- Keeps a loose locking ring on a blank cap while both hang from a tether. Datum: a step on the cap, 58 mm across, with distances towards the cap's outer end.
- Cap beyond the step: a 3 mm relief, then a male M52 x 1.5 thread to 10 mm. A 15 mm knob stands in the middle of its end.
- Locking ring: a shoulder with a 59 mm bore ends 0.4 mm short of the step and must not pass. Beyond it the ring's bore is 65 mm, up to 9 mm from the step, and the ring must turn freely.
- Loads: the locking ring's weight, and knocks when the cap swings or is dropped. Water pressure does not reach it.
- It can be tightened only from the outer end, and must not work loose.
- Salt spray; 1,500 a year.

The space is a narrow sleeve between the cap's thread and the locking ring's bore, so the retainer is a plain threaded ring: 64 mm outside, M52 x 1.5 inside and 10 mm long. It overlaps the locking ring's shoulder by 2.5 mm all round and clears the bore beyond by 0.5 mm a side.

It screws home on the cap's step, so the step and not the fitter sets the 0.4 mm of play. About four turns of thread engage, ample for a hanging weight. Thread-locking compound keeps it there.

No spanner can reach its outside, so two 3 mm holes, 4 mm deep and 58 mm apart, take a pin spanner from the end. They sit in the middle of the 6 mm wall.

I turn it from cast phosphor bronze tube, which wastes little metal and matches the cap against corrosion. The parted side is faced, and the outer edge gets a 0.5 mm chamfer.

The part in FreeCAD (millimetres):

```python
"""Set ring."""

import FreeCAD as App
import Part
from FreeCAD import Vector

EDGE = 0.5
CAP_STEP = 11
CAP_M = 52
SET_RING_D, SPANNER_HOLE, SPANNER_PCD, SPANNER_DEPTH = 64, 3, 58, 4
CAP_L = 21
SPANNER_HOLES = [(x, 0) for x in (-SPANNER_PCD / 2, SPANNER_PCD / 2)]

height = CAP_L - CAP_STEP
set_ring = Part.makeCylinder(SET_RING_D / 2, height)
top_edges = [e for e in set_ring.Edges if e.CenterOfMass.z > height - 0.01]
set_ring = set_ring.makeChamfer(EDGE, top_edges)
set_ring = set_ring.cut(Part.makeCylinder(CAP_M / 2, height))
for x, y in SPANNER_HOLES:
    set_ring = set_ring.cut(
        Part.makeCylinder(
            SPANNER_HOLE / 2, SPANNER_DEPTH, Vector(x, y, height - SPANNER_DEPTH)
        )
    )

result = set_ring
Part.show(result)
```
